In a motor fed from a 300 V link, this piece keeps a copper winding off the iron of one stator slot. The slot runs through 195 mm of laminations. It is 9.65 mm wide at 43.2 mm from the motor axis, just behind the tooth tips, and 14.2 mm wide at its floor at 56 mm, with straight flanks and 0.6 mm corner radii. The wires are drawn in through a 2.5 mm mouth, together with a separate cap that closes the slot with its legs inside this piece. The winding is tested at 1.8 kV, may reach 145 °C and is soaked in resin. With 18 slots a motor, we use 36,000 a year.

The slot is scarce room for copper, so the insulation must be thin and follow the iron closely. I take a class F polyester laminate (PET) 0.25 mm thick, cut flat on a steel-rule die and folded hot over a former. At 36,000 a year, one die stroke for each blank suits the volume.

The section is an open U that lies 0.04 mm off the flanks and floor. Its legs run right up behind the tooth tips, so the cap's legs can lap inside them and leave no bare iron between the two. The outer corners are rounded to 0.56 mm to fit the slot's own 0.6 mm.

At 201 mm long, it stands 3 mm out of the stack at each end. That lengthens the path along the surface from wire to iron where the coil bends away.

CAD program (FreeCAD, mm):

```python
"""Slot liner."""

import math
import FreeCAD as App
import Part
from FreeCAD import Vector

SHEET_T = 0.5
SHEETS = 390
STACK_L = SHEETS * SHEET_T
SLOTS = 18
TOOTH_W = 5.5
SLOT_TOP = 43.2
SLOT_FLOOR = 56
SLOT_R = 0.6
LINER_T = 0.25
LINER_PLAY = 0.04
LINER_OUT = 3


def tan(degrees):
    return math.tan(math.radians(degrees))


def bend(before, corner, after, radius):
    """Where an arc of that radius leaves the line into a corner, its middle, and where it joins the line out."""
    at, into, out = corner, (before - corner).normalize(), (after - corner).normalize()
    half = into.getAngle(out) / 2
    middle = (into + out).normalize()
    return at + into * (radius / math.tan(half)), at + middle * (radius / math.sin(half) - radius), at + out * (radius / math.tan(half))


def rounded_corners(corners):
    """For each corner of a closed outline: its point, or the three points of its arc."""
    points = [Vector(c[0], c[1], 0) for c in corners]
    return [bend(points[k - 1], points[k], points[(k + 1) % len(points)], c[2]) if len(c) == 3 else (points[k],) for k, c in enumerate(corners)]


def outline(corners):
    """A face through corners (x, y) or (x, y, radius)."""
    runs = rounded_corners(corners)
    edges = []
    for k, run in enumerate(runs):
        edges.append(Part.LineSegment(runs[k - 1][-1], run[0]).toShape())
        if len(run) == 3:
            edges.append(Part.Arc(*run).toShape())
    return Part.Face(Part.Wire(edges))


SLOT_PITCH = 360 / SLOTS
LINER_FROM, LINER_IN = SLOT_TOP + LINER_PLAY, LINER_PLAY + LINER_T


def slot_side(depth, inset=0):
    """Half the slot's width at that distance from the axis, between parallel teeth."""
    return depth * tan(SLOT_PITCH / 2) - (TOOTH_W / 2 + inset) / math.cos(math.radians(SLOT_PITCH / 2))


def both_sides(side):
    return [*side, *[(x, -y, *rest) for x, y, *rest in side[::-1]]]


def slot_lining(inset):
    """The slot's flanks and floor, that far inside the iron."""
    floor = SLOT_FLOOR - inset
    return both_sides([(LINER_FROM, slot_side(LINER_FROM, inset)), (floor, slot_side(floor, inset), SLOT_R - inset)])


liner = outline(slot_lining(LINER_PLAY) + slot_lining(LINER_IN)[::-1]).extrude(Vector(0, 0, STACK_L + 2 * LINER_OUT))

result = liner
Part.show(result)
```
